- This is the fixed pole of a trip solenoid. It also closes the top of the coil's steel case and holds the coil in its bracket.
- Datum: the underside of the bracket, a plate 6.35 thick with an open slot 12.4 wide. The coil hangs below and slides in from the side. A thin M12 x 1 nut, 4 high, clamps it from above.
- Case: its mouth is flush with the bracket's underside and has a seat of 34 diameter.
- Bobbin: bore 18.1. It begins 3.5 below the datum, and its winding lies from 5 to 32 below.
- Plunger: 17.9 in diameter, its face 19.8 below the datum at rest, with a stroke of 6.3. Its 6 mm push rod passes up through this part.
- The pull is estimated at 145 N, in short pulses.
- Damp indoor air; 200 a year.

One turned piece can be pole, lid and mounting stud, which keeps them all in line with the push rod. Free-cutting steel is low in carbon, so it carries the flux well, and it turns cleanly. Zinc keeps off rust.

The pole is 18 in diameter and ends 13.5 below the bracket, where it stops the plunger after 6.3. The air gap then lies wholly inside the winding.

The flange is pressed into the case with 0.06 of interference. It is 3.5 thick, so the flux that enters the pole from the case finds π x 18 x 3.5 = 198 mm². That is nearly the pole's own section of 223 mm², so the lid is hardly a bottleneck.

Above the flange stands an M12 x 1 thread that ends 10.35 up, just enough for bracket and nut. A relief of 10.5 under it lets the thread run out, so the flange seats flat. The 6.3 bore gives the rod 0.15 all round.

The part in FreeCAD (millimetres):

```python
"""Coil core."""

import FreeCAD as App
import Part
from FreeCAD import Vector


def stepped(*steps, bore=0, lead=(0, 0)):
    """The profile of a shaft or sleeve from its steps (diameter, from, to); lead: the chamfers of its two ends."""
    (r0, z0), *middle, (r1, z1) = [(d / 2, z) for d, *ends in steps for z in ends]
    first = [(r0 - lead[0], z0), (r0, z0 + lead[0])] if lead[0] else [(r0, z0)]
    last = [(r1, z1 - lead[1]), (r1 - lead[1], z1)] if lead[1] else [(r1, z1)]
    return [(bore / 2, z0), *first, *middle, *last, (bore / 2, z1)]


PLATE = 6.35
FINE = 12
COIL_NUT = 4
COIL_SEAT = 34
CORE_D = 18
CORE_FLANGE = 3.5
CORE_END = -13.5
PUSH_ROD = 6
COIL_CORE = stepped((CORE_D, CORE_END, -CORE_FLANGE), (COIL_SEAT + 0.06, -CORE_FLANGE, 0), (10.5, 0, 1.6), (FINE, 1.6, PLATE + COIL_NUT),
                    bore=PUSH_ROD + 0.3, lead=(0.5, 0.8))


def turned(profile):
    """A profile of (radius, length along the axis), revolved about z."""
    points = [Vector(r, 0, z) for r, z in profile]
    half = Part.Face(Part.makePolygon(points + points[:1]))
    return half.revolve(Vector(0, 0, 0), Vector(0, 0, 1), 360)


profile = COIL_CORE

result = turned(profile)
Part.show(result)
```
